- Leads a motor's 6 mm power cable out sideways and covers the earth screw. It is filled with epoxy resin once fitted.
- Datum: a point on the motor's flat side, on the cable's axis. First number to the rear, second up.
- Gasket under it: 1 mm, squeezed to 0.8 mm.
- M2.5 threads at (5, -10.8) and (0, 10.8); screw heads 5 mm.
- Three of the cable's four cores go on through a 7 mm hole at (3, 0); the fourth is the earth.
- Earth screw at (-2.9, -8.9): head 5.6 mm, its top 3.1 mm off the side. A solder tag runs 12 mm up from it.
- Cable bush: neck 9.2 mm, to be squeezed; groove 2.2 mm; flanges 10.6 mm across and 1.5 mm thick. Behind it a ferrule, 10 mm across and 3.5 mm long.
- Cable pull 50 N. Mains voltage, IP44, about 95 °C.
- Room: 12 mm to the rear, 36 mm tall, 18 mm outward.
- 10,000 a year.

Two heights are needed: a tall box for bush and ferrule, and a low bay over the earth screw. Moulding gives both in one piece. PBT with glass, grade V0, suits mains parts at 95 °C.

The box is 16 x 15 mm and 12 mm high, with 1.8 mm walls. Its top is 2.2 mm thick to fit the bush's groove, and the 8.6 mm hole squeezes the neck. Below the top, 9.8 mm of depth holds the bush's flange, the ferrule and the bending cores. The resin bonds the ferrule, so the cable's pull does not hang on the rubber.

The bay is 5.5 mm high outside and 3.7 mm inside. The earth screw stands 2.3 mm into it, which leaves 1.4 mm.

The foot is 16 x 28 mm and 2.2 mm thick. Its lower screw sits 5 mm to the rear of centre, because the bay takes the middle. Walls have 1° of draft toward the open mouth.

The model, in FreeCAD:

```python
"""Power outlet. x points to the rear, y up and z outward; z = 0 is the foot's underside, on the squeezed gasket, 0.8 mm outward of the datum."""

import math

import FreeCAD as App
import Part
from FreeCAD import Vector

CAP_WALL = 2.2
MOULD_DRAFT = 1
MOULD_R = 0.6  # inside corners of mouldings
CLEAR = {2.5: 2.9, 3: 3.4, 6: 6.6}
OUTLET_L = 16
OUTLET_W = 15
OUTLET_H = 12
OUTLET_WALL = 1.8
OUTLET_EAR, OUTLET_R, OUTLET_SCREWS = 28, 3.5, [(5, -10.8), (0, 10.8)]  # to the rear and upward from its middle
BAY_L = 10.2
BAY_H = 5.5
BUSH_HOLE = 8.6


def rounded_wire(corners, z):
    """A closed wire at height z through square corners, each given as (x, y, radius)."""
    arcs = []
    for i, (x, y, r) in enumerate(corners):
        corner = Vector(x, y, z)
        before = Vector(corners[i - 1][0], corners[i - 1][1], z)
        after = Vector(*corners[(i + 1) % len(corners)][:2], z)
        u = (before - corner).normalize()
        v = (after - corner).normalize()
        middle = corner + (u + v) * (r * (1 - math.sqrt(0.5)))
        arcs.append((corner + u * r, middle, corner + v * r))
    edges = []
    for i, (start, middle, end) in enumerate(arcs):
        edges.append(Part.Arc(start, middle, end).toShape())
        edges.append(Part.LineSegment(end, arcs[(i + 1) % len(arcs)][0]).toShape())
    return Part.Wire(edges)


def rectangle_outline(z, width, inset=0):
    """A rounded rectangle of the outlet's length, drawn in by the draft at height z."""
    inset += z * math.tan(math.radians(MOULD_DRAFT))
    x, y, r = OUTLET_L / 2 - inset, width / 2 - inset, OUTLET_R - inset
    return rounded_wire([(-x, -y, r), (x, -y, r), (x, y, r), (-x, y, r)], z)


def outlet_outline(z, inset=0):
    """The power outlet's box, with its bay, drawn in by the draft at height z."""
    draft = z * math.tan(math.radians(MOULD_DRAFT))
    inset += draft
    x, y, r = OUTLET_L / 2 - inset, OUTLET_W / 2 - inset, OUTLET_R - inset
    bay_x = BAY_L - OUTLET_L / 2 - inset
    bay_y = -OUTLET_EAR / 2 + inset
    inner_r = max(draft, 0.001)  # the draft opens the sharp inner corner into a cone
    return rounded_wire(
        [(-x, bay_y, r), (bay_x, bay_y, r), (bay_x, -y, inner_r), (x, -y, r), (x, y, r), (-x, y, r)], z
    )


def fillet_top(shape, z, radius):
    return shape.makeFillet(radius, [e for e in shape.Edges if e.CenterOfMass.z > z - 0.001])


def outlet_room():
    bay_top = BAY_H - OUTLET_WALL
    top = OUTLET_H - CAP_WALL
    box = Part.makeLoft(
        [rectangle_outline(bay_top, OUTLET_W, OUTLET_WALL), rectangle_outline(top, OUTLET_W, OUTLET_WALL)],
        True,
        True,
    )
    box = fillet_top(box, top, MOULD_R)
    bay = Part.makeLoft([outlet_outline(0, OUTLET_WALL), outlet_outline(bay_top, OUTLET_WALL)], True, True)
    return bay.fuse(box).removeSplitter()


foot = Part.makeLoft([rectangle_outline(0, OUTLET_EAR), rectangle_outline(CAP_WALL, OUTLET_EAR)], True, True)
bay = Part.makeLoft([outlet_outline(CAP_WALL), outlet_outline(BAY_H)], True, True)
box = Part.makeLoft([rectangle_outline(BAY_H, OUTLET_W), rectangle_outline(OUTLET_H, OUTLET_W)], True, True)
box = fillet_top(box, OUTLET_H, 1)

outlet = foot.multiFuse([bay, box]).removeSplitter()
outlet = outlet.cut(outlet_room())
outlet = outlet.cut(Part.makeCylinder(BUSH_HOLE / 2, OUTLET_H))
for x, y in OUTLET_SCREWS:
    outlet = outlet.cut(Part.makeCylinder(CLEAR[2.5] / 2, OUTLET_H, Vector(x, y, 0)))

result = outlet.removeSplitter()
Part.show(result)
```
